Inside a hollow robot joint, this part keeps the wires off the spinning motor shaft and carries the output's rotation back to an encoder. Datum is the floor of a recess in the output flange. A 16 mm hole, 11 mm deep, runs on from there through the flange. In the other direction the motor shaft, with a 19 mm bore, runs from 0.5 to 138.5 mm at up to 2,420 rpm. A magnetic encoder ring, 16 mm inside and 2 mm thick, sits from 139 to 141 mm. A plain bush of 16 mm guides the end from 142 to 146 mm. Cable lugs 8 mm wide must pass through. Torque is only the bush's friction. 200 a year.

The tube has to fit between 8 mm lugs and a 19 mm spinning bore. I choose 17 mm outside and 14 inside, which leaves 1 mm of air all round and room for the lugs one at a time.

It starts as 17 x 1.5 mm tube in stainless 304, so only the ends are turned. This steel is nearly non-magnetic, which suits the encoder ring, and a thin wall in it stays stiff over 157 mm.

Both ends are reduced to 16 mm, with 1 mm of wall left. The first reduced length is 11 mm and is bonded into the flange. Its shoulder meets the recess floor and so sets the tube's depth. The second begins at 139 mm. Its shoulder locates the encoder ring, and the last 4 mm run in the bush. Small chamfers at the ends help the tube into its hole and through the bush. They are on the outside. The bore's edges are rounded to 0.4 mm at both ends, where the wires come out and rub as the joint turns: square edges would wear through their insulation. This still leaves 0.3 mm of flat end face.

CAD program (OpenSCAD, mm):

```openscad
// Large cable tube. Both ends are turned: one to a shoulder in the output flange, the other for the encoder ring and the guide bush.
//
// The recess floor, the brief's datum, is at z = 4; the motor shaft lies toward +z.

$fn = 96;

CABLE_TUBE_WALL = 1.5;
GUIDE_L = 4;

// Large arm joint
gear_l = 42;
seal_w = 7;
bearing = [25, 37, 7];
tube = 17;
stack = 44;
brake_l = 22;
inner_seal = [32, 4];

spline_z = seal_w + 1;
can_z = spline_z + gear_l;
bearing_z = can_z + 1.5;
wall_z = bearing_z + bearing[2];
stator_z = wall_z + 3;
plate_z = stator_z + stack + 2;
brake_z = plate_z + bearing[2] + 1.5;
encoder_z = brake_z + brake_l + 1.5;
reader_z = encoder_z + 6.5;
web_z = -7;
pocket_z = spline_z - inner_seal[1];
tube_end = tube - 1;

a = tube / 2 - CABLE_TUBE_WALL;
r = tube / 2;
end = tube_end / 2;
ring_z = encoder_z + 3.5;
top = reader_z + GUIDE_L;
chamfer = 0.3;
fillet = 0.4;  // both ends of the bore, where the wires rub

// Quarter circle about c, counterclockwise from the angle start
function quarter(c, radius, start, steps = $fn / 4) =
    [for (i = [0 : steps]) c + radius * [cos(start + 90 * i / steps), sin(start + 90 * i / steps)]];

rotate_extrude()
    polygon(concat(
        quarter([a + fillet, web_z + fillet], fillet, 180),
        [
            [end - chamfer, web_z],
            [end, web_z + chamfer],
            [end, pocket_z],
            [r, pocket_z],
            [r, ring_z],
            [end, ring_z],
            [end, top - chamfer],
            [end - chamfer, top]
        ],
        quarter([a + fillet, top - fillet], fillet, 90)
    ));
```
